This control surface steers a tailless aircraft in pitch and roll from the left wing's trailing edge, turning 20° each way. Distances run along the hinge line from its inner end. The wing's cut-out is 424 mm long; behind the hinge the profile measures 85 mm at the inner end and 66 mm at the outer end, along the flight direction. Three fixed lugs, 3 mm thick with a 4.5 mm end radius, stand at 55, 210 and 365 mm, and a 2 mm steel wire passes through them from the tip.

A 2 mm thick horn at 20 mm drives it, with its rod 22 mm above the hinge. Air load at 110 km/h needs 0.33 N m; the servo can give 1.8 N m. It works from -10 to +40 °C and in rain. The order is for 150 a year.

A light, closed profile with hinge seats inside suits sintered PA12. The piece is 422 mm long, so it is laid out at 48° to fit across the powder bed's diagonal.

The walls are 0.9 mm. The front is a half round about the hinge line, so the gap to the wing stays the same at every angle. The hollow stops short of each lug to leave solid knuckles 20 mm wide. They are bored 4.2 mm for brass bushes, so that the wire does not wear the nylon.

PA12 grows about 0.1 mm per metre and degree. Over the 310 mm between the end lugs and 50 °C, that is 1.6 mm. The lug slot beside the horn therefore has only 0.6 mm of play and locates the surface; the others have 3 and 5 mm.

The horn is bonded into a 2.2 mm slot in solid material: at full servo torque its rod pulls 82 N. Holes in both ends drain water.

CAD program (build123d, mm):

```python
"""Left elevon."""

import cmath
import math
from functools import cache
from build123d import *

CUT = Mode.SUBTRACT
SIDES = (1, -1)  # right, left; upper, lower
RIGHT = (1, 0, 0)
UP = (0, 0, 1)
SPAN = 2800
WINGLET_T = 8
TIP_X = SPAN / 2 - WINGLET_T / 2
ROOT_CHORD, TIP_CHORD = 422, 208
APEX_Y, ROOT_Z = 27, 5
SWEEP, DROOP = 23, 1.9
INCIDENCE, WASHOUT = 2, 3
THICKNESS, CAMBER, REFLEX_AT = 0.12, 0.17, 0.8  # NACA thickness on a reflexed cubic mean line
NACA = (0.2969, -0.126, -0.3516, 0.2843, -0.1036)
SKIN = 0.75
SPAR_AT = 0.30
HINGE_AT = 0.70
ELEVON_X = 912
ELEVON_L = 422
ELEVON_WALL = 0.9
ELEVON_NEST = 48  # it lies across the powder bed's diagonal
LUG_X = (55, 210, 365)
LUG_T = 3
WIRE_D = 2
WIRE_FROM = 46
LUG_PLAY = (0.6, 3, 5)  # the lug beside the horn locates the elevon, and the others float
HINGE_BUSH = (4, 3)
BUSH_X = [x + (LUG_T + play) / 2 for x, play in zip(LUG_X, LUG_PLAY)]
LINK_X = 20
LINK_LEAN = 3
HORN_T = 2


def at(origin, z=UP, x=None):
    """The place whose Z axis points along z."""
    return Plane(origin=origin, x_dir=x, z_dir=z).location


def spot(place, *xyz):
    return (place * Pos(*xyz)).position


def way(place, direction=UP):
    return spot(place, *direction) - place.position


def around(middle, size):
    return middle - size / 2, middle + size / 2


def block(xs, ys, zs):
    """A box between pairs of limits; a single number is a size about zero."""
    limits = [sorted(v) if isinstance(v, tuple) else around(0, v) for v in (xs, ys, zs)]
    return Solid.make_box(*(b - a for a, b in limits), Plane(tuple(a for a, _ in limits)))


def rod(diameter, start, direction, length):
    return Solid.make_cylinder(diameter / 2, length, Plane(origin=start, z_dir=direction))


def foil_point(tip, share, side, out):
    """A point of the centreline's (tip = 0) or the tip's section, standing out from the skin's inner face."""
    chord = TIP_CHORD if tip else ROOT_CHORD

    def outline(u):
        f = u * u
        half = NACA[0] * u + math.copysign(1, u) * sum(k * f ** n for n, k in enumerate(NACA[1:], 1))
        return chord * complex(f - SPAR_AT, CAMBER * f * (1 - f) * (REFLEX_AT - f) + 5 * THICKNESS * half)

    u, x = side * math.sqrt(share), tip * TIP_X
    along = outline(u + 1e-5) - outline(u - 1e-5)
    p = (outline(u) + out * 1j * along / abs(along)) * cmath.rect(1, math.radians(tip * WASHOUT - INCIDENCE))
    return Vector(x, APEX_Y - x * math.tan(math.radians(SWEEP)) - SPAR_AT * chord - p.real, ROOT_Z - x * math.tan(math.radians(DROOP)) + p.imag)


def wing_point(where, share, side=1, out=0.0):
    """Where the straight line from root to tip at that share of the chord meets a station or a plane."""
    a, b = foil_point(0, share, side, out), foil_point(1, share, side, out)
    return a + (b - a) * ((where.origin - a).dot(where.z_dir) / (b - a).dot(where.z_dir) if isinstance(where, Plane) else where / TIP_X)


def mean_point(where, share):
    return (wing_point(where, share, 1) + wing_point(where, share, -1)) / 2


def foil_curve(where, side, out, first=0.0, last=1.0, steps=14):
    roots = [math.sqrt(first) + (math.sqrt(last) - math.sqrt(first)) * k / steps for k in range(steps + 1)]
    return Edge.make_spline([wing_point(where, u * u, side, out) for u in roots], parameters=list(range(steps + 1)))


def along_span(a, b):
    """The place at a whose X runs to b, with Y level and forward."""
    x = (b - a).normalized()
    return at(a, x.cross(Vector(UP).cross(x)), x)


HINGE = along_span(mean_point(ELEVON_X, HINGE_AT), mean_point(TIP_X, HINGE_AT))


def elevon_body(out, ends, last):
    """From the round nose on the hinge line to a share of the chord."""
    sections = []
    for x in ends:
        plane = Plane(origin=spot(HINGE, x, 0, 0), z_dir=way(HINGE, RIGHT))
        top, bottom = (foil_curve(plane, s, out, HINGE_AT, last, 4) for s in SIDES)
        nose = spot(HINGE, x, (top @ 0 - bottom @ 0).length / 2, 0)
        sections.append(Wire([top, Edge.make_line(top @ 1, bottom @ 1), bottom, Edge.make_three_point_arc(bottom @ 0, nose, top @ 0)]))
    return HINGE.inverse() * Solid.make_loft(sections, ruled=True)


@cache
def make_right_elevon():
    nest, horn = Rot(0, 0, ELEVON_NEST), Rot(LINK_LEAN, 0, 0)
    with BuildPart() as room:
        add(elevon_body(SKIN - ELEVON_WALL, (2, ELEVON_L - 2), 0.97))
        add([block(around(x, 20), (-7, 20), 40) for x in LUG_X], mode=CUT)  # knuckles
        add(horn * block(around(LINK_X, 6), (-25, 20), 40), mode=CUT)
    with BuildPart() as elevon:
        add(nest * elevon_body(SKIN, (0, ELEVON_L), 1))
        add(nest * room.part, mode=CUT)
        add([nest * block(around(x, LUG_T + play), (-5.5, 20), 40) for x, play in zip(LUG_X, LUG_PLAY)], mode=CUT)
        add([nest * rod(HINGE_BUSH[0] + 0.2, (x, 0, 0), RIGHT, HINGE_BUSH[1]) for x in BUSH_X], mode=CUT)
        add(nest * rod(WIRE_D + 0.5, (WIRE_FROM - 0.5, 0, 0), RIGHT, ELEVON_L), mode=CUT)
        add(nest * horn * block(around(LINK_X, HORN_T + 0.2), (-22.1, -3.9), (0, 20)), mode=CUT)
        add([nest * rod(7, (x - 3, -16, 0), RIGHT, 6) for x in (0, ELEVON_L)], mode=CUT)  # drains
    return elevon.part


with BuildPart() as elevon:
    add(make_right_elevon().mirror(Plane.XZ))

result = elevon.part
```
